Background: a robot's hip drive hangs under a metal bracket, and its electronics lie open in the bracket's bore. Dust and fingers must be kept out, while one cable gets in. Datum: where the hip's two axes cross; z up along the drive, y to the rear.

Requirements:
- Bracket: top face at z 49, bore 86.5 dia. The drive's end lies at z 41.5.
- Eight M4 screw heads, 7 dia and 4 high, stand on the face on a 95 circle, the first at 22.5°.
- M3 threads, 8 deep, on a 95.5 circle at 0°, 180° and 270°.
- The cable, 4 thick, comes up through the bracket at y 58.5, lies on the face as far as y 34, then dips to its plug. Its slot in the bracket is 6 wide, and reaches from y 45 to 61 at the face.
- It comes off for service without disturbing the drive.
- No load but knocks. 120 a year.

This is a lid with a tunnel, so I print it in PA12 and paint it; the tunnel comes free with the process.

The plate is 2 thick and 87.5 across, which just overlaps the bore and still passes inside the ring of M4 heads. A rim 4 deep and 85.9 across drops into the bore with 0.3 of play a side. It centres the lid, stiffens it, and stops 3.5 above the drive.

Three ears, 8 wide, reach out between the drive's screw heads to the M3 threads. The drive's own screws stay untouched when the lid comes off.

The fourth quarter belongs to the cable. A hood 13 wide runs back to y 62.5, past the place where the cable comes up. Inside it is 10 wide and 4.2 high over the face, so the 4 mm cable lies flat without being pinched. Its roof is 1.3, and a wall 1.5 thick shuts its back end.

An open end would leave a hole 10 by 4.2, through which dust gets to the electronics. The cable comes up from below and reaches only y 60.5, so it doesn't need the hole, and the tunnel stops at y 61.

Dust could still rise beside the cable, which is 4 thick in a slot 6 wide. So the slot round it is packed with soft closed-cell foam before the lid goes on. The foam ends below the bracket's face, so that the lid sits flat, and it stays in the slot when the lid comes off.

The part in OpenSCAD (millimetres):

```openscad
// Yaw cover. On the roll bracket.

$fn = 192;

YAW_Y = 18;
ROLL_Z = 920;
CLEAR_M3 = 3.4;
HEAD_D_M4 = 7;
LID_RIB = 4;

YAW_PCD = 95;
YAW_NOSE = YAW_PCD - HEAD_D_M4 - 1.5;

ROLL_BRACKET_Y = [71, 82.5];  // faces of the upright
BRACKET_THICK = 13;  // the ring over the yaw drum
YAW_TOP = ROLL_Z + 36;  // the yaw drive hangs under the roll bracket
COVER_THICK = 2;
YAW_COVER_SCREWS = [180, 270, 360];  // angles
SCREW_R = (YAW_PCD + 0.5) / 2;

face = YAW_TOP - ROLL_Z + BRACKET_THICK;
top = face + COVER_THICK;
high = face + 4.2;  // roof of the cable tunnel
hood_start = 20;
hood_end = ROLL_BRACKET_Y[1] - YAW_Y - 2;
eps = 0.01;

// A rectangle with round corners, extruded from z0 to z1
module slab(x0, x1, y0, y1, r, z0, z1) {
    translate([0, 0, z0])
        linear_extrude(z1 - z0)
            offset(r = r)
                translate([x0 + r, y0 + r])
                    square([x1 - x0 - 2 * r, y1 - y0 - 2 * r]);
}

module rib() {
    translate([0, 0, face - LID_RIB])
        linear_extrude(LID_RIB + eps)
            difference() {
                circle(d = YAW_NOSE - 0.6);
                circle(d = YAW_NOSE - 4);
            }
}

// Shuts the bore in which a large drive's cap lies, with a roof over its cable, which comes over the rim
module flat_cover() {
    difference() {
        union() {
            translate([0, 0, face])
                cylinder(h = COVER_THICK, d = YAW_NOSE + 1);
            rib();
            for (a = YAW_COVER_SCREWS)
                rotate([0, 0, a])
                    slab(SCREW_R - 7.5, SCREW_R + 4, -4, 4, 2, face, top);
            slab(-6.5, 6.5, hood_start - 1.5, hood_end, 3, face, high + 1.3);
        }
        // The tunnel is shut at the back against dust; soft foam packs the bracket's slot round the cable
        slab(-5, 5, hood_start, hood_end - 1.5, 1.5, face - LID_RIB - eps, high);
        for (a = YAW_COVER_SCREWS)
            rotate([0, 0, a])
                translate([SCREW_R, 0, face - eps])
                    cylinder(h = COVER_THICK + 2 * eps, d = CLEAR_M3);
    }
}

flat_cover();
```
